- Closes the gear case of a robot's right drive wheel and carries the outer ends of its shafts.
- Datum: wheel axle; x forward, y up, z away from the wheel, in mm.
- Case: rim at z 17.4; outline from x −17.2 (round, radius 17.2) to 63.5, 34.4 high. Screws of 2.2 at (−19, 0) and (58.5, ±12.2).
- Output gear's journal: 8 across, z 17.0 to 19.2, up to 55 N.
- Two fixed pins, 2 across, at x 18 and 36, ending at z 18.9; up to 50 N on the first.
- Gear tops: z 17.1 at x 18, 12.6 at x 36. Both gears float on their pins and must not wander.
- A spring post on the case, 5 across at (60, 33), ends at z 17.4. Its hole widens from 2.25 at z 9 to 2.43 at that end. The spring pulls it with 16 N at z 10.5.
- When the wheel drops, the cover's straight edge behind that post, near (53, 30), pushes the lever of a drop switch, which hangs at z 16.7 to 20.3.
- Greased gears; hair and dust outside.
- 40,000 a year.

This cover is a bearing plate as much as a lid, so I mould it in PA6, which runs well against a greased journal. The plate is 1.8 mm thick. A hole of 8.2 mm carries the journal at 55 / (8 × 1.8) = 3.8 MPa.

The pins end deeper than the plate allows, so two bosses rise 0.8 mm outside. Their blind holes are 2.05 mm across and end at z 19.0, leaving 1 mm of plastic that keeps the pins in. The first pin presses with about 50 / (2 × 1.5) = 17 MPa.

Inside, a boss at x 36 reaches down to z 12.8 and leaves 0.2 mm above that gear. At x 18 the plate itself does this, with 0.3 mm.

An arm of the plate reaches the spring post, and a 2.3 mm peg fits its hole. The post is then held at both ends, and the peg takes about half of the 16 N. The arm's straight rear edge, just below its round end, also works the drop switch. All features stand along z, so the mould simply opens and shuts.

The model, in CadQuery:

```python
"""Right gear cover."""

import cadquery as cq

THIN = 1.8
DRAFT = 0.6
FIXING = {2.2: (1.7, 2.5, 5.0), 2.9: (2.3, 3.2, 6.0), 3.5: (2.8, 3.9, 7.0)}
MODULE = 0.6
PINION = 12
GEAR = 48
FACE = 4
MESH = MODULE * (PINION + GEAR) / 2
CASE_R = 17.2
CASE_FRONT = 63.5
CASE_DEPTH = 17.4
GEAR_LEVELS = (2.4, 6.9, 11.4)
LONG_PINION = 6.2
HORN = (60, 33)
PIN_FLOOR = 0.9  # under the gears' pins, which blind holes hold at both ends
CASE_SCREWS = [(-19, 0), (58.5, 12.2), (58.5, -12.2)]


def case_outline(plane, inset=0.0):
    r = CASE_R - inset
    front = CASE_FRONT - inset
    corner = 9 - inset
    return (
        plane.moveTo(0, -r)
        .lineTo(front - corner, -r)
        .tangentArcPoint((front, corner - r), relative=False)
        .lineTo(front, r - corner)
        .tangentArcPoint((front - corner, r), relative=False)
        .lineTo(0, r)
        .threePointArc((-r, 0), (0, -r))
        .close()
    )


def horn_outline(plane):
    return plane.polyline([(49, 12), (58, 12), HORN]).close().offset2D(5)


top = CASE_DEPTH + THIN
pins = [(MESH, 0), (2 * MESH, 0)]
inside = cq.Workplane("XY", origin=(0, 0, CASE_DEPTH))
outside = cq.Workplane("XY", origin=(0, 0, top))

plate = (
    case_outline(inside, 0.2)
    .extrude(THIN)
    .union(horn_outline(inside).extrude(THIN))
    .union(inside.pushPoints(CASE_SCREWS[:1]).circle(5.4 / 2).extrude(THIN))
)

boss = (
    cq.Workplane(cq.Plane((2 * MESH, 0, CASE_DEPTH), (1, 0, 0), (0, 0, -1)))
    .circle(5.4 / 2)
    .extrude(CASE_DEPTH - (GEAR_LEVELS[0] + FACE + LONG_PINION + 0.2), taper=DRAFT)
)
horn_pin = inside.pushPoints([HORN]).circle(2.3 / 2).extrude(-2.5)
pin_caps = outside.pushPoints(pins).circle(4.6 / 2).extrude(0.8)

result = (
    plate.union(boss)
    .union(horn_pin)
    .union(pin_caps)
    .cut(cq.Workplane("XY").pushPoints(pins).circle(2.05 / 2).extrude(PIN_FLOOR + 18.1))
    .cut(inside.circle(8.2 / 2).extrude(THIN))
    .cut(inside.pushPoints(CASE_SCREWS).circle(FIXING[2.2][1] / 2).extrude(THIN))
)
```
